The gearbox of a robot vacuum's side brush needs a cover that also carries its motor and an obstacle sensor; one shape must serve the mirrored left and right sides, 1,000,000 a year, in household dust. From the brush axis, with x toward the motor and heights from the case's rim, a 2.9 mm journal ends at 2.6 mm and pushes up and sideways, with up to 10 N from the gear teeth; a 2 mm gear pin at x 16.5 ends at 1.6 mm; and the motor, 32 mm across and 46 g, stands on top at x 33 with a 6.4 mm boss and M2 threads at y ±8. The case has 2.9 mm fixing screws at x -21 and 54 and an inner wall 11.4 mm round the motor axis, and the sensor board lies 18.6 mm up, with a 2.2 mm screw on the brush axis and a 2.1 mm locating hole at x 6.5.

Everything lies on one line through the brush axis, so the cover is symmetrical about it and fits both sides.

It is an ABS injection moulding, a 1.6 mm plate with the case's outline and two ears. Motor, pin and journal all find their places in this one piece, which holds the gear centres. The motor's boss sits in a 6.5 mm hole and the pin in one of 2.05 mm. At the motor end a 1 mm lip drops inside the case wall and aligns the cover.

The brush axis does two jobs. Below, a blind 3.1 mm bore, 2.8 mm deep, guides the journal, and its end takes the upward push after 0.2 mm of play. Above it rises a post, 5.6 mm at the foot, with an 8.5 mm pilot for the sensor's screw. The two holes don't meet, so the post stays solid between them.

A rib from the post carries a 1.9 mm peg with a lead-in, which aims the board. It ends at x 7.9, clear of the motor's can at x 17.

The part in CadQuery (millimetres):

```python
"""Brush lid. Carries the motor, and a sensor board on its post.
Z is the height over the room's floor; the case's rim lies at 29.4."""

import math
import cadquery as cq

DRAFT = 0.6  # degrees, on every moulded wall over 3 mm high
BIG_CLEAR = 3.2
SMALL_PILOT = 1.75
PEG = 1.9


def polar(r, angle, about=(0, 0)):
    return about[0] + r * math.cos(math.radians(angle)), about[1] + r * math.sin(math.radians(angle))


def centres(stage):
    return (stage[0] + stage[1]) * stage[2] / 2


BRUSH_STAGE = (10, 56, 0.5)
BRUSH_Z = (20, 21.6, 29.4, 31)  # floor and lid of the gear case
BRUSH_PITCH, BRUSH_EARS = centres(BRUSH_STAGE), (-21, 54)
SENSOR_T, SENSOR_PEG = 1.2, 6.5
EYE_Z = 48

_, _, rim, top = BRUSH_Z
motor = 2 * BRUSH_PITCH


def level(z):
    return cq.Workplane("XY", origin=(0, 0, z))


def brush_outline(r, z):
    """The outline that a band takes round the two gears and the motor."""
    big, small = 14.4 + r, 10.8 + r
    middle, end = (BRUSH_PITCH, 0), (motor, 0)
    a = math.degrees(math.acos((big - small) / BRUSH_PITCH))
    return (
        level(z)
        .moveTo(0, -big)
        .lineTo(BRUSH_PITCH, -big)
        .threePointArc(polar(big, -(90 + a) / 2, middle), polar(big, -a, middle))
        .lineTo(*polar(small, -a, end))
        .threePointArc((motor + small, 0), polar(small, a, end))
        .lineTo(*polar(big, a, middle))
        .threePointArc(polar(big, (90 + a) / 2, middle), (BRUSH_PITCH, big))
        .lineTo(0, big)
        .threePointArc((-big, 0), (0, -big))
        .close()
    )


ears = (
    level(rim)
    .moveTo(sum(BRUSH_EARS) / 2, 0)
    .slot2D(BRUSH_EARS[1] - BRUSH_EARS[0] + 8.4, 8.4)
    .extrude(top - rim)
)
flange = brush_outline(2.2, rim).extrude(top - rim).union(ears)

# locates the lid
lip = (
    brush_outline(0.5, rim)
    .extrude(-1)
    .cut(brush_outline(-0.7, rim).extrude(-1))
    .intersect(
        cq.Workplane("XY", origin=(motor - 1, 0, rim)).box(61 - motor, 40, 4, centered=(False, True, True))
    )
)

post = level(top).circle(5.6 / 2).extrude(EYE_Z - top, taper=DRAFT)
arm = (
    level(top)
    .moveTo(SENSOR_PEG / 2, 0)
    .slot2D(SENSOR_PEG + 2.8, 2.8)
    .extrude(EYE_Z - top, taper=DRAFT)
)

# Peg with a lead-in, on which the board is dropped
peg_top = EYE_Z + SENSOR_T + 0.8
peg = level(EYE_Z).moveTo(SENSOR_PEG, 0).circle(PEG / 2).extrude(peg_top - 0.5 - EYE_Z)
peg_tip = level(peg_top - 0.5).moveTo(SENSOR_PEG, 0).circle(PEG / 2).extrude(0.5, taper=30)

shaft = level(rim).circle(3.1 / 2).extrude(top + 1.2 - rim)  # its end takes the brush's upward push
# Deep hole for a tapping screw, on a tapered pin
pilot = level(EYE_Z).circle((SMALL_PILOT + 0.1) / 2).extrude(-8.5, taper=1)
holes = (
    level(rim)
    .pushPoints([(BRUSH_PITCH, 0)])
    .circle(2.05 / 2)
    .extrude(top - rim)
    .pushPoints([(motor, 0)])
    .circle(6.5 / 2)
    .extrude(top - rim)
    .pushPoints([(motor, 8), (motor, -8)])
    .circle(2.2 / 2)
    .extrude(top - rim)
    .pushPoints([(x, 0) for x in BRUSH_EARS])
    .circle(BIG_CLEAR / 2)
    .extrude(top - rim)
)

result = (
    flange
    .union(lip)
    .union(post.union(arm))
    .union(peg)
    .union(peg_tip)
    .cut(shaft)
    .cut(pilot)
    .cut(holes)
)
```
